When the mower docks, two of these take the charging current, one on each side of the nose's centre line. The same part serves both.

- It's held on the floor of a plastic port by an M4 stud with an 8 mm head. Datum: stud axis and port floor.
- Two low ribs, 12.4 mm apart, keep it from turning.
- The dock's sprung finger arrives from ahead, between stud and centre line. About 10.6 mm ahead of the floor it presses with 5 N towards the centre line, on a face 12 mm from the stud axis.
- The finger may arrive a little off line and mustn't catch.
- A rib of the port stands 21.8 mm from the stud axis towards the centre. The port is 17 mm deep here.
- 2 A; wet grass, dew and fertiliser; thousands of dockings.
- 40,000 a year.

One bent strip can be both terminal and contact face. Phosphor bronze conducts, springs back and resists corrosion; nickel plating keeps the face sound in the wet. A progressive die suits 40,000 a year.

The strip is 12 mm wide, which leaves 0.2 mm to each rib, and 0.5 mm thick. Its foot runs from 6 mm behind the stud axis to 9 mm towards the centre, with a 4.3 mm hole. There it turns up by 80 degrees with an inside radius of 1.5 mm, three times its thickness, so it doesn't crack. The 11 mm leg leans away from the stud and offers its face 12 mm from the axis.

The finger bends it with 5 × 10.6 = 53 N mm. Over 12 × 0.5² / 6 = 0.5 mm³ that is 106 MPa, far below what spring bronze bears.

The last 4 mm bend a further 35 degrees towards the centre, as a ramp for a finger that comes in off line. The tip ends 16.5 mm above the floor.

The part in OpenSCAD (millimetres):

```openscad
// Charge contact.

$fn = 96;
eps = 0.01;

CONTACT = 0.5;
CONTACT_W = 12;
CONTACT_R = 1.5;
CONTACT_BASE = [-6, 9];
CONTACT_LEG = 11;
CONTACT_TIP = 4;
CONTACT_BENDS = [80, -35];

CONTACT_RUNS = [CONTACT_BASE[1] - CONTACT_BASE[0], CONTACT_LEG, CONTACT_TIP];

function polar(r, degrees) = [r * cos(degrees), r * sin(degrees)];

// The underside from the run i on, as a list of [point, heading].
function underside(at, heading, runs, angles, thick, radius, i = 0) =
    let (end = at + polar(runs[i], heading))
    concat(
        [[at, heading], [end, heading]],
        i >= len(angles) ? [] :
            let (
                angle = angles[i],
                r = angle > 0 ? radius + thick : -radius,
                centre = end + polar(r, heading + 90),
                steps = ceil($fn * abs(angle) / 360),
                next = heading + angle
            )
            concat(
                [for (k = [1 : steps - 1])
                    let (h = heading + angle * k / steps)
                    [centre - polar(r, h + 90), h]],
                underside(centre - polar(r, next + 90), next, runs, angles, thick, radius, i + 1)
            )
    );

module bore(d, z0, z1) {
    translate([0, 0, z0 - eps])
        cylinder(d = d, h = z1 - z0 + 2 * eps);
}

// A strip whose underside starts at (start, 0) along +x in XZ: straight runs between bends of an inside radius.
module bent_strip(start, runs, angles, thick, radius, width) {
    path = underside([start, 0], 0, runs, angles, thick, radius);
    under = [for (p = path) p[0]];
    over = [for (i = [len(path) - 1 : -1 : 0]) path[i][0] + polar(thick, path[i][1] + 90)];
    rotate([90, 0, 0])
        linear_extrude(height = width, center = true)
            polygon(concat(under, over));
}

difference() {
    bent_strip(CONTACT_BASE[0], CONTACT_RUNS, CONTACT_BENDS, CONTACT, CONTACT_R, CONTACT_W);
    bore(4.3, 0, CONTACT);
}
```
